The thumb of a partial-hand prosthesis rides round the palm on a steel arch, and this is its carriage. From the arch's centre, with Z out through the carriage, X along the arch and Y across, the arch spans radius 32 to 35 and is 13 mm wide; its edges are undercut to radius 33.5 outside 5.4 mm. Two latch levers, each 2.8 mm thick, lie side by side along X, turn on one 2.5 x 12 mm pin at Z 37.5, and need room up to Z 40.3. Above them a dome turns about Z in steps of 360/19 degrees, two each way. It is guided at radius 6.04 and, lower down, at 9.84, and has three lugs 1.47 mm wide that reach down to Z 40.55. A sleeve 7.92 mm in diameter must be locked in along Z, standing on Z 41. The thumb can push with 667 N across the arch at Z 103. Washed often; 400 a year.

The push of 667 N acts some 69 mm above the rails, which are only about 11.6 mm apart. One lip therefore takes 667 x 69 / 11.6 = 4 kN. Over 16 mm of length and 1.32 mm of thickness that is 190 MPa of shear, with bending on top. I choose stainless 420, milled and hardened to 43 HRC, and passivate it.

Shoe, notched ring and post are one piece, so no joint lies in that load path. The post, 12 mm in diameter, and the body, 19.6 mm, guide the dome.

The latch levers get a lane 6 mm wide, open below for assembly, with two spring pockets in its roof. The ring has 15 notches on a pitch of 19 to the turn; the four that would be centred over the lane are left out, and the three lugs never need them.

The sleeve drops into an 8 mm bore. Two 1.5 mm pins cross the bore's edge, half in the post and half in the sleeve, and lock it.

The part in CadQuery (millimetres):

```python
"""Slider. Shoe, notched ring and post are one piece."""

import math
import cadquery as cq

PIN_D = 1.5
LEAD_IN, KNOCK_OUT, DRILL_POINT = 0.25, 1.0, 0.6  # a pin's bore has a countersunk mouth, and a punch hole in its sloping floor
PIN_BOND = 0.03  # pins slip into the hardened slider and are set with retaining compound, so that no press strains them
RAIL_PLAY = 0.08
SHOE_PLAY = 0.14
EAR_PLAY = 0.1
ARCH_IN = 32.0
ARCH_OUT = 35.0
ARCH_HALF = 6.5
ARCH_RAIL = 33.5
ARCH_RAIL_Y = 5.4
SLIDER_R, SLIDER_X, SHOE_R, SHOE_TOP, FLATS_TOP = 9.8, 8.0, 11.0, 34.8, 36.7
LANE_Y, LANE_ROOF = 3.0, 40.3
PADDLE_PIN = 37.5
ARM_Y = (0.1, 2.9)
PADDLE_DOWEL = (2.5, 12)  # spans the lane, and takes the whole thrust of the pawl that holds
PADDLE_SPRING_FITTED, PADDLE_SPRING_SEAT = 4.6, 2.8  # 2 to 3 N at the paddle
PADDLE_SPRING_X = 6.1
PADDLE_SPRING_Z = 36.5
NOTCHES = 19
NOTCH_R = 8.45
NOTCH_W = 1.55
RING_R = 8.95
RING = (40.1, 41.55)
TUBE_R = 6.0
TUBE_BORE = 8.0
TUBE_FLOOR = 41.0
TUBE_TOP = 46.9
KEY_Y = 4.1
KEY_Z = 42.6
KEY_LENGTH = 8
DOME_STEP = 360 / NOTCHES


def cos(degrees):
    return math.cos(math.radians(degrees))


def ring(inner, outer, half):
    """A band about Y."""
    return cq.Workplane("XZ").circle(outer).circle(inner).extrude(half, both=True)


def pin_bore(place, diameter, mouth, floor=-15):
    """The bore that holds a dowel put in from +Y: a lead-in at its mouth, and a floor to stop on. With the default floor it runs right through."""
    grip = (diameter + PIN_BOND) / 2
    return (
        cq.Workplane(place)
        .polyline([
            (0, -16), (KNOCK_OUT / 2, -16), (KNOCK_OUT / 2, floor - DRILL_POINT * (grip - KNOCK_OUT / 2)), (grip, floor),
            (grip, mouth - LEAD_IN), (grip + LEAD_IN, mouth), (grip + LEAD_IN, 15), (0, 15),
        ])
        .close()
        .revolve(360, (0, 0, 0), (0, 1, 0))
    )


KEYS = [cq.Plane(origin=(0, way * KEY_Y, KEY_Z), xDir=(0, way, 0), normal=(0, 0, 1)) for way in (1, -1)]
KEY_MOUTH, PADDLE_BORE = KEY_LENGTH / 2 + LEAD_IN, (PADDLE_DOWEL[1] / 2 + 1, -PADDLE_DOWEL[1] / 2)
PADDLE_SPRINGS = [(way * -PADDLE_SPRING_X, way * -sum(ARM_Y) / 2) for way in (1, -1)]

slider = (
    cq.Workplane("XZ")
    .polyline([
        (0, 30), (SHOE_R, 30), (SHOE_R, SHOE_TOP), (SLIDER_R, SHOE_TOP), (SLIDER_R, RING[0]), (RING_R, RING[0]), (RING_R, RING[1]),
        (TUBE_R, RING[1]), (TUBE_R, TUBE_TOP), (TUBE_BORE / 2, TUBE_TOP), (TUBE_BORE / 2, TUBE_FLOOR), (0, TUBE_FLOOR),
    ])
    .close()
    .revolve(360, (0, 0, 0), (0, 1, 0))
    .faces(">Z").edges().chamfer(0.3)
)

notch = cq.Workplane("XY", origin=(NOTCH_R + 1, 0, RING[0])).slot2D(2 + NOTCH_W, NOTCH_W).extrude(2)
for k in range(NOTCHES):
    if abs(cos(k * DOME_STEP)) > 0.3:
        slider = slider.cut(notch.rotate((0, 0, 0), (0, 0, 1), 90 + k * DOME_STEP))

slider = slider.cut(cq.Workplane("XZ").circle(ARCH_IN + 0.1).extrude(12, both=True))
for x in (SLIDER_X + 2, -SLIDER_X - 2):
    slider = slider.cut(cq.Workplane("XY", origin=(x, 0, 32)).box(4, 24, 2 * (FLATS_TOP - 32)))
for band in ((ARCH_RAIL - RAIL_PLAY, ARCH_OUT + SHOE_PLAY, ARCH_HALF + EAR_PLAY), (ARCH_IN, ARCH_RAIL, ARCH_RAIL_Y + EAR_PLAY)):
    slider = slider.cut(ring(*band))

# The paddles' lane, open below, and the pockets of their springs
slider = slider.cut(cq.Workplane("XY", origin=(0, 0, LANE_ROOF - 12)).box(30, 2 * LANE_Y, 12, centered=(True, True, False)))
slider = slider.cut(
    cq.Workplane("XY", origin=(0, 0, PADDLE_SPRING_Z))
    .pushPoints(PADDLE_SPRINGS)
    .circle(PADDLE_SPRING_SEAT / 2)
    .extrude(PADDLE_SPRING_FITTED)
)
slider = slider.cut(pin_bore(cq.Plane.XY(origin=(0, 0, PADDLE_PIN)), PADDLE_DOWEL[0], *PADDLE_BORE))
for key in KEYS:
    slider = slider.cut(pin_bore(key, PIN_D, KEY_MOUTH))

result = slider
```
